An action camera of 160 g rides on the nose of a quadcopter, and this part joins its foot to two upright side plates 23.5 mm apart. The foot has two 3 mm prongs that enter 3.2 mm gaps, with an M5 bolt across, which must tighten without a spanner on the far side. From the bolt's axis, each side plate offers two M3 screws 16.7 mm lower, one 4.5 mm ahead and one 2.8 mm behind.

The plates end 5.5 mm above those screws; higher up, a cover leaves a gap 19 mm wide, which narrows from 7.5 mm behind the bolt. A tilting camera sweeps the space from 4.3 mm below the screws downward, and higher from 9 mm ahead of the bolt. Landings reach 10 g, or 16 N at the bolt in any direction. The yearly number is 500.

Three prongs on a bridge, with an ear down each side plate, fill the room that is left. The shape has a captive nut and holes from both sides, so I sinter it in PA12 and need no mould for 500 a year.

Two prongs are 3 mm thick. The right one is 4.3 mm: a thin M5 nut sinks 2.5 mm into it and leaves 1.8 mm for the bolt to pull against. The prongs then measure 16.7 mm over all, inside the 19 mm gap.

The worst case is a sideways 16 N on one prong alone, 11.2 mm above the bridge. On a root of 15 x 3 mm that is 179 / 22.5 = 8 MPa, which PA12 carries easily. The camera's centre lies higher and adds bending, so a drop test must confirm it. The bridge is 3 mm thick. The ears are 5 mm, enough for 4 mm long threaded inserts, and end 3.5 mm below the screws, clear of the tilting camera.

The model, in FreeCAD:

```python
"""Action camera mount. x runs to the right from midway between the side plates, y ahead and z up; the bolt's axis lies along x at y 193.5, z 47.4."""

import math

import FreeCAD as App
import Part
from FreeCAD import Vector

NOSE_W = 23.5
CHEEK_TOP = 36.2
MOUNT_SCREWS = [(198, 30.7), (190.7, 30.7)]
PRONG_AT, PRONG_R, PRONG_T, PRONG_GAP, PRONG_HOLE = (193.5, 47.4), 7.5, 3, 3.2, 5.2  # GoPro three-prong mount; the M5 thumb screw comes with the action camera
NUT_PRONG_T, PRONG_NUT, PRONG_BLEND = 4.3, (8, 2.5), 0.6  # the right prong holds a thin M5 nut
BRIDGE_T, EAR_T, EAR_Z = 3, 5, 27.2
GLUE_GAP = 0.15
X = Vector(1, 0, 0)


def make_prong(x, thickness):
    y, z = PRONG_AT
    low_left, low_right = Vector(x, y - PRONG_R, CHEEK_TOP), Vector(x, y + PRONG_R, CHEEK_TOP)
    left, right = Vector(x, y - PRONG_R, z), Vector(x, y + PRONG_R, z)
    outline = Part.Wire([
        Part.LineSegment(low_left, low_right).toShape(),
        Part.LineSegment(low_right, right).toShape(),
        Part.Arc(right, Vector(x, y, z + PRONG_R), left).toShape(),
        Part.LineSegment(left, low_left).toShape(),
    ])
    prong = Part.Face(outline).extrude(X * thickness)
    edges = [e for e in prong.Edges if e.CenterOfMass.z > CHEEK_TOP + 1 and e.Length > NUT_PRONG_T + 1]
    return prong.makeFillet(PRONG_BLEND, edges)


(y, z), length = PRONG_AT, 2 * PRONG_R
part = Part.makeBox(NOSE_W, length + 1, CHEEK_TOP - EAR_Z, Vector(-NOSE_W / 2, y - PRONG_R, EAR_Z))
slot_w = NOSE_W - 2 * EAR_T
part = part.cut(Part.makeBox(slot_w, length + 3, CHEEK_TOP, Vector(-slot_w / 2, y - PRONG_R - 1, -BRIDGE_T)))

prongs = []
for k, thickness in ((-1, PRONG_T), (0, PRONG_T), (1, NUT_PRONG_T)):
    prongs.append(make_prong(k * (PRONG_T + PRONG_GAP) - PRONG_T / 2, thickness))
part = part.multiFuse(prongs).removeSplitter()

cutters = [Part.makeCylinder(PRONG_HOLE / 2, NOSE_W, Vector(-NOSE_W / 2, y, z), X)]

nut_x = PRONG_T / 2 + PRONG_GAP + NUT_PRONG_T - PRONG_NUT[1]
nut_r = (PRONG_NUT[0] + GLUE_GAP) / 2 / math.cos(math.radians(30))
corners = []
for i in range(6):
    angle = math.radians(60 * i)
    corners.append(Vector(nut_x, y + nut_r * math.cos(angle), z + nut_r * math.sin(angle)))
cutters.append(Part.Face(Part.makePolygon(corners + corners[:1])).extrude(X * PRONG_NUT[1]))

for screw_y, screw_z in MOUNT_SCREWS:  # for M3 heat-set inserts
    cutters.append(Part.makeCylinder(2, 2 * NOSE_W, Vector(-NOSE_W, screw_y, screw_z), X))

result = part.cut(cutters).removeSplitter()
Part.show(result)
```
